Please design the top of the post that carries our truck's navigation lidar. The post is 80 × 80 × 4 square steel tube. The lidar comes on its own levelling mount with a foot of 108 × 154 and 6 mm thick, which has four 6.6 holes on 80 × 136, centred on the post. The whole unit weighs 1.3 kg.

Its cable, 8 mm thick with a plug at the end, comes up inside the post and into the mount through a 30 mm opening in the middle. The lidar must not rock as the truck drives. Fitters work from a ladder and can't easily hold a nut underneath. 20 a year; indoors.

The mount's holes lie 68 from the middle and the post's wall only 40, so the top has to reach out past the tube. A flat plate of 110 × 156 carries the whole foot with 1 mm to spare all round, and the levelling screws do the fine setting.

It is 8 mm S235, laser cut and welded to the tube's end. The thickness is for the threads: four M6 holes are tapped in the plate, so no nut is needed below. An M6 × 12 screw through the 6 mm foot leaves 6 in the thread and doesn't come out underneath. Eight millimetres is also stiff enough for 1.3 kg on a 28 mm overhang.

A 30 mm hole in the middle matches the mount's opening and lets the cable up with its plug on. The corners are rounded to 6.

The part in build123d (millimetres):

```python
"""Post cap."""

from build123d import *

MOUNT_SCREWS = [(x, y) for x in (-40, 40) for y in (-68, 68)]
CAP_T = 8
SUB = Mode.SUBTRACT


def outline(points, plane=Plane.XY):
    """A sketch through points (x, y) or (x, y, corner radius)."""
    with BuildSketch(plane) as sketch:
        Polygon(*[p[:2] for p in points], align=None)
        for x, y, r in [p for p in points if len(p) > 2 and p[2]]:
            fillet(sketch.vertices().sort_by_distance((x, y, 0))[0], r)
    return sketch.sketch


def corners(x0, x1, y0, y1, r=0):
    return [(x0, y0, r), (x1, y0, r), (x1, y1, r), (x0, y1, r)]


def centred(x, y, r=0):
    return corners(-x, x, -y, y, r)


def pad(points, z0, z1, plane=Plane.XY, mode=Mode.ADD):
    extrude(outline(points, plane.offset(z0)), z1 - z0, dir=plane.z_dir, mode=mode)


def bosses(d, z0, z1, points=((0, 0),), plane=Plane.XY, mode=Mode.ADD):
    with Locations(*[plane.location * Pos(x, y, (z0 + z1) / 2) for x, y in points]):
        Cylinder(d / 2, z1 - z0, mode=mode)


def holes(d, z0, z1, points=((0, 0),), plane=Plane.XY):
    bosses(d, z0, z1, points, plane, SUB)


def plate(points, t, *drilled):
    """A flat piece: its outline, its thickness, and (diameter, places) for each size of hole."""
    with BuildPart() as part:
        pad(points, 0, t)
        for d, places in drilled:
            holes(d, 0, t, places)
    return part.part


result = plate(centred(55, 78, 6), CAP_T, (6, MOUNT_SCREWS), (30, [(0, 0)]))
```
